Under the 3 mm plywood floor of a drone's battery bay, this piece backs up the place where a removable stop holds 7.8 kg of packs, which push forward with 230 N at 3 g. From the rear edge of the stop's 70 x 32 mm foot, two lugs, 16 x 6 mm and 6 mm deep with a 1.5 mm chamfer at the end, stand at 13 mm, 22 mm either side of centre; between them an M4 claw nut with a barrel 5.5 mm in diameter and 5.5 mm long is pressed in from below, for a thumb screw. The floor is solid from 12 mm behind that edge to 42 mm ahead of it, with windows beyond, and 100 aircraft are built a year.

The floor alone is too thin for the nut: a 5.5 mm barrel in 3 mm of floor would stand 2.5 mm proud and hold the stop off its seat. A second 3 mm layer makes 6 mm, so the barrel ends 0.5 mm below the surface and the screw clamps properly. The lugs also bear over the 4.5 mm above their chamfers: 230 N / (2 x 16 x 4.5) = 1.6 MPa.

Plywood matches the floor in stiffness and glues to it. The piece is 80 x 46 mm, 5 mm wider than the stop's foot on each side and 7 mm longer at each end, and it stays within the solid band. Corners have an 8 mm radius. The lug slots have 0.4 mm of play, and the 5.4 mm hole grips the barrel. Everything is a flat profile, so one laser cut makes it.

The part in CadQuery (millimetres):

```python
"""Tray doubler."""

import cadquery as cq

SIDES = (1, -1)  # right, left
PLY = 3  # thickness of the plywood
PACK_STOP = (70, 32, 22)
STOP_SCREW_Y = 13
STOP_LUG = (16, 6)
STOP_LUG_X = 22

result = (
    cq.Workplane("XY", origin=(0, PACK_STOP[1] / 2, 0))
    .box(PACK_STOP[0] + 10, PACK_STOP[1] + 14, PLY)
    .edges("|Z")
    .fillet(8)
)

stop_holes = (
    cq.Workplane("XY", origin=(0, STOP_SCREW_Y, 0))
    .circle(5.4 / 2)
    .pushPoints([(side * STOP_LUG_X, 0) for side in SIDES])
    .rect(*(v + 0.4 for v in STOP_LUG))
    .extrude(PLY, both=True)
)

result = result.cut(stop_holes)
```
